A patient lift has two legs that fold for storage. This part of the frame locks each leg and ends its swing. Datum: the leg's upright hinge axis.

- It is fixed to a 22 mm hinge sleeve, level with the sleeve's lower end, and to the underside, 8 mm above that end, of a 20 mm square frame tube with a 2 mm wall that runs straight ahead from 48 mm ahead of the axis.
- An 8 mm locking pin on the leg, 80 mm ahead of the axis, rises 7.5 mm above the sleeve's lower end. It must lock straight ahead (working) and 13° outward (stored).
- The leg's two side plates have inner faces 23 mm either side of its centreline and reach 43 mm ahead at the height of the sleeve's lower end. They must stop about 1° beyond each locked position.
- Behind the axis, the leg leaves 19 mm of radius.
- Load: 260 N sideways at the wheel, 576 mm from the axis.
- 300 a year, half for each side.

The leg needs two locked positions and two end stops, all tied to one hinge. A single flat plate can hold all four, so I cut it by laser from 8 mm S355 and weld it to sleeve and tube.

The side load makes 260 × 0.576 = 150 N m, or 1.9 kN at the pin. The pin's full diameter enters about 7 mm, so it bears 1,900 / (8 × 7) = 34 MPa.

The two holes are 8.2 mm, 80 mm from the hinge and 13° apart, with about 9 mm of metal round them. They are drilled after welding, so that weld distortion doesn't move them. The working hole ends at the tube's 2 mm wall, which the 2.5 mm point of a common drill would pierce, so it is finished from below with a flat-ended drill.

The plate's flanks are the stops. One side has a shoulder for the working position; the other tapers for the stored one. Both let the leg run 1.2° past its hole, so the pin drops in before painted faces meet. The back is a 17 mm radius, inside the 19 mm allowed. Turned over, the same plate serves the other side.

CAD program (FreeCAD, mm):

```python
"""Lock lug. Its flanks meet the leg's cheeks, and end the swing. It is turned over for the right side."""

import FreeCAD as App
import Part
from FreeCAD import Vector
import math


def polar(radius, angle, about=(0, 0)):
    return about[0] + radius * math.cos(math.radians(angle)), about[1] + radius * math.sin(math.radians(angle))


def bearing_of(a, b):
    return math.degrees(math.atan2(b[1] - a[1], b[0] - a[0]))


BRACE = 20
SLEEVE_D = 22
LUG_T, LUG_R, LUG_L, LUG_NECK = 8, 17, 62, 48  # its round back clears the bend of the leg's yoke
LOCK_R = 80
LOCK_HOLE = 8.2
LOCK_EDGE = 13
LEG_SPLAY = 13
LEG_OVERRUN = 1.2  # from the holes of the lock to the stops, so that the plunger drops in before the painted faces meet
LOCK_HOLES = [polar(LOCK_R, step * LEG_SPLAY - 90) for step in (0, 1)]
YOKE_W = 46
LUG_STOP_R, LUG_STOP_AT = 8, 28  # the shoulder on which the spread leg's outer cheek lands
LUG_STOP = polar(LUG_STOP_AT, -90 - LEG_OVERRUN, polar(YOKE_W / 2 - LUG_STOP_R, -LEG_OVERRUN))
WELD_PLAY = 0.2


def outline(circles):
    """The face inside a belt run anticlockwise round circles (x, y, r)."""
    following = circles[1:] + circles[:1]
    sides = []
    for a, b in zip(circles, following):
        sides.append(bearing_of(a, b) - math.degrees(math.acos((a[2] - b[2]) / math.dist(a[:2], b[:2]))))
    edges = []
    for a, b, side, next_side in zip(circles, following, sides, sides[1:] + sides[:1]):
        start = Vector(*polar(a[2], side, a), 0)
        end = Vector(*polar(b[2], side, b), 0)
        middle = Vector(*polar(b[2], side + (next_side - side) % 360 / 2, b), 0)
        onward = Vector(*polar(b[2], next_side, b), 0)
        edges.append(Part.LineSegment(start, end).toShape())
        edges.append(Part.Arc(end, middle, onward).toShape())
    return Part.Face(Part.Wire(edges))


lug = outline([(0, 0, LUG_R), (0, -LUG_L, BRACE / 2), (*LUG_STOP, LUG_STOP_R)]).extrude(Vector(0, 0, LUG_T))
lock = outline([(0, -LUG_NECK, BRACE / 2), *[(*at, LOCK_EDGE) for at in LOCK_HOLES]]).extrude(Vector(0, 0, LUG_T))
part = lug.fuse(lock).removeSplitter()

part = part.cut(Part.makeCylinder((SLEEVE_D + WELD_PLAY) / 2, LUG_T))
for at in LOCK_HOLES:
    part = part.cut(Part.makeCylinder(LOCK_HOLE / 2, LUG_T, Vector(*at, 0)))

result = part
Part.show(result)
```
